A prosthetic hand needs a cover over its electronics, worn under a stretch glove. Coordinates: X forward from the forearm's end, Y toward the little finger, Z out of the hand's back from the wrist axis.

The cover rests on a metal plate whose top is at Z 10.5. Two 2.2 mm tapping screws, 16 mm long with 4.2 mm heads, go down at (21, 10) and (86, 3). Their heads seat at Z 13.5, and they pull against a palm-side cover that meets this one at Z 2. A circuit board, 36 x 62 mm, is centred at (64.5, -2), and leads lie up to Z 18 near X 34. The wrist hub ends at X 4.5. Knuckle axes are at X 94, 102, 96 and 85.5 for Y -27, -7, 15 and 32, and the fingers must move freely.

Inside the glove there is 51 mm of width at the wrist and 89 mm at the knuckles; height falls from Z 25 to 18. Knocks and light dust. 120 a year.

The cover only protects the board and fills out the glove, so it is a light 1.5 mm shell. Its curves change along the whole hand, which sintered PA12 gives without a mould at this volume.

The outside follows the glove with 0.1 mm to spare, so the fabric lies smooth. The wrist end starts 0.3 mm clear of the hub. The front edge keeps 7 mm behind the line of the knuckle axes, leaving the joints open.

Two posts, 6.6 mm across, reach down to the metal plate and carry the screw load straight into it, so tightening doesn't bend the shell. Each has a 2.4 mm clearance hole and a 4.6 mm well down to Z 13.5. The heads sit 3 mm above the plate, well below the glove. One pair of screws then clamps both covers.

The model, in FreeCAD:

```python
"""Back cover."""

import math
import FreeCAD as App
import Part
from FreeCAD import Vector

PALM_ROWS = ((4.8, -27, 26, -26, 26, 2, 0), (16, -33, 31, -24, 25, 2.4, 0), (30, -39, 36, -19, 24, 3, 0), (45, -41, 40, -14, 23, (3.6, 4.5), 0),
             (60, -42, 42, -13, 22, (3.8, 5), 0), (76, -43, 46, -13, 21, (4, 5), 0), (94, -45, 46, -13, 19, (4.5, 5), 0), (118, -43, 45, -12, 15, 5, 0))
CLOTH, COVER_WALL, COVER_SEAM = 0.8, 1.5, 2
COVER_BOSSES = ((21, 10), (86, 3))
KNUCKLE_Z = 5
KNUCKLES = {"index": (94, -27, 0), "middle": (102, -7, 3), "ring": (96, 15, 6), "little": (85.5, 32, 9)}  # X, Y, fan angle
CARRIER_TOP = 2.5
CHASSIS_Z = KNUCKLE_Z + CARRIER_TOP
CHASSIS_T = 3
COVER_HOLE = 2.4
IN_HAND = {name: App.Placement(Vector(x, y, KNUCKLE_Z), App.Rotation(Vector(0, 0, 1), fan)) for name, (x, y, fan) in KNUCKLES.items()}


def spot(frame, x=0, y=0, z=0):
    return frame.multVec(Vector(x, y, z))


def spline(points, start, end):
    """A smooth cubic edge through points at parameters 0, 1, 2...; start, end: its derivatives at the ends."""
    last = len(points) - 1
    factors, terms = [0], [start]
    for i in range(1, last):
        factors.append(1 / (4 - factors[-1]))
        terms.append(((points[i + 1] - points[i - 1]) * 3 - terms[-1]) * factors[-1])
    slopes = [end]
    for i in range(last - 1, -1, -1):
        slopes.append(terms[i] - slopes[-1] * factors[i])
    slopes = slopes[::-1]
    poles = [points[0], points[0] + start * (1 / 3)]
    for i in range(1, last):
        poles.append(points[i] * 2 - points[i + 1] + (slopes[i] * 2 + slopes[i + 1]) * (1 / 3))
    poles += [points[-1] - end * (1 / 3), points[-1]]
    curve = Part.BSplineCurve()
    curve.buildFromPolesMultsKnots(poles, [4] + [1] * (last - 1) + [4], [float(k) for k in range(last + 1)], False, 3)
    return curve.toShape()


def section(x, y0, y1, z0, z1, n, mid):
    """The outline across X at x: y0 to y1 wide at height mid, z0 to z1 high. n: 2 an ellipse, 6 nearly square; (above, below) if they differ."""
    y, half, edges = (y0 + y1) / 2, (y1 - y0) / 2, []
    for high, power in zip((z1 - mid, z0 - mid), n if isinstance(n, tuple) else (n, n)):
        turns = [k * math.pi / 400 for k in range(401)]
        rise = [abs(math.sin(t)) ** (2 / power) if 0 < k < 400 else 0 for k, t in enumerate(turns)]
        fine = [Vector(x, y + half * math.copysign(abs(math.cos(t)) ** (2 / power), math.cos(t)), mid + high * r) for t, r in zip(turns, rise)]
        run = [0]
        for a, b in zip(fine, fine[1:]):
            run.append(run[-1] + (b - a).Length)
        points = [fine[0]]
        for k in range(1, 12):
            s = run[-1] * k / 12
            i = next(i for i in range(400) if run[i + 1] > s)
            points.append(fine[i] + (fine[i + 1] - fine[i]) * ((s - run[i]) / (run[i + 1] - run[i])))
        points.append(fine[-1])
        way = Vector(0, 0, math.copysign(run[-1] / 12, high))
        edges.append(spline(points, way, way * -1))
    return Part.Wire(edges)


def even(rows, count):
    """Rows at even steps, on curves that pass through the given ones and never overshoot them."""
    flat = [(*r[:5], *(r[5] if isinstance(r[5], tuple) else (r[5], r[5])), r[6]) for r in rows]
    steps = [math.hypot(b[0] - a[0], max(abs(v - u) for u, v in zip(a[1:5], b[1:5]))) for a, b in zip(flat, flat[1:])]
    rates = [[(v - u) / h for u, v in zip(a, b)] for a, b, h in zip(flat, flat[1:], steps)]
    slopes = [rates[0], *([2 * p * q / (p + q) if p * q > 0 else 0 for p, q in zip(a, b)] for a, b in zip(rates, rates[1:])), rates[-1]]
    out = []
    for i in range(count):
        s, k = i * sum(steps) / (count - 1), 0
        while k < len(steps) - 1 and s > steps[k]:
            s, k = s - steps[k], k + 1
        t, h = s / steps[k], steps[k]
        r = [(1 + 2 * t) * (1 - t) ** 2 * a + t * (1 - t) ** 2 * h * p + t * t * (3 - 2 * t) * b + t * t * (t - 1) * h * q
             for a, b, p, q in zip(flat[k], flat[k + 1], slopes[k], slopes[k + 1])]
        out.append((*r[:5], (r[5], r[6]), r[7]))
    return out


def body(rows, wall=0.0, past=1.0):
    """A smooth solid along X through rows (x, y0, y1, z0, z1, n, mid).
    With wall: what lies that far inside; it runs past the open ends."""
    count = len(rows) + 3
    near = [(rows[max(k - 1, 0)], rows[min(k + 1, len(rows) - 1)]) for k in range(len(rows))]
    rows = [(r[0], *(r[i] + wall * math.hypot(1, (b[i] - a[i]) / (b[0] - a[0])) * (1 if i % 2 else -1) for i in range(1, 5)), *r[5:])
            for r, (a, b) in zip(rows, near)]
    if wall:
        rows[0] = (rows[0][0] - past, *rows[0][1:])
        rows[-1] = (rows[-1][0] + past, *rows[-1][1:])
    return Part.makeLoft([section(*r) for r in even(rows, count)], True, False, False, 8)


def beyond_knuckles(reach):
    """All that lies further out than a line which keeps that far in front of the knuckles."""
    line = [spot(f, reach, y) for f in IN_HAND.values() for y in (-8.6, 8.6)]
    corners = [(line[0].x, -60), (140, -60), (140, 60), (line[-1].x, 60), *((p.x, p.y) for p in line[::-1])]
    points = [Vector(x, y, -40) for x, y in corners]
    return Part.Face(Part.makePolygon(points + points[:1])).extrude(Vector(0, 0, 80))


def palm_shell(outside, inside, reach):
    """The back half of a layer of the hand."""
    half = body(PALM_ROWS, outside, past=0).cut(body(PALM_ROWS, inside, past=0.2))
    half = half.common(Part.makeBox(200, 200, 100, Vector(-20, -100, COVER_SEAM)))
    return half.cut(beyond_knuckles(reach))


COVER_OUT, COVER_IN = CLOTH + 0.1, CLOTH + 0.1 + COVER_WALL
COVER_SCREW_Z = CHASSIS_Z + CHASSIS_T + 3


def cover_bosses(seats):
    inside = body(PALM_ROWS, COVER_OUT + COVER_WALL / 2)
    return [Part.makeCylinder(3.3, 40, Vector(*seat)).common(inside) for seat in seats]


cover = palm_shell(COVER_OUT, COVER_IN, -7)
for boss in cover_bosses([(x, y, CHASSIS_Z + CHASSIS_T) for x, y in COVER_BOSSES]):
    cover = cover.fuse(boss)
cover = cover.removeSplitter()
for x, y in COVER_BOSSES:
    cover = cover.cut(Part.makeCylinder(COVER_HOLE / 2, 10, Vector(x, y, COVER_SCREW_Z - 5)))
    cover = cover.cut(Part.makeCylinder(2.3, 20, Vector(x, y, COVER_SCREW_Z)))

result = cover.removeSplitter()
Part.show(result)
```
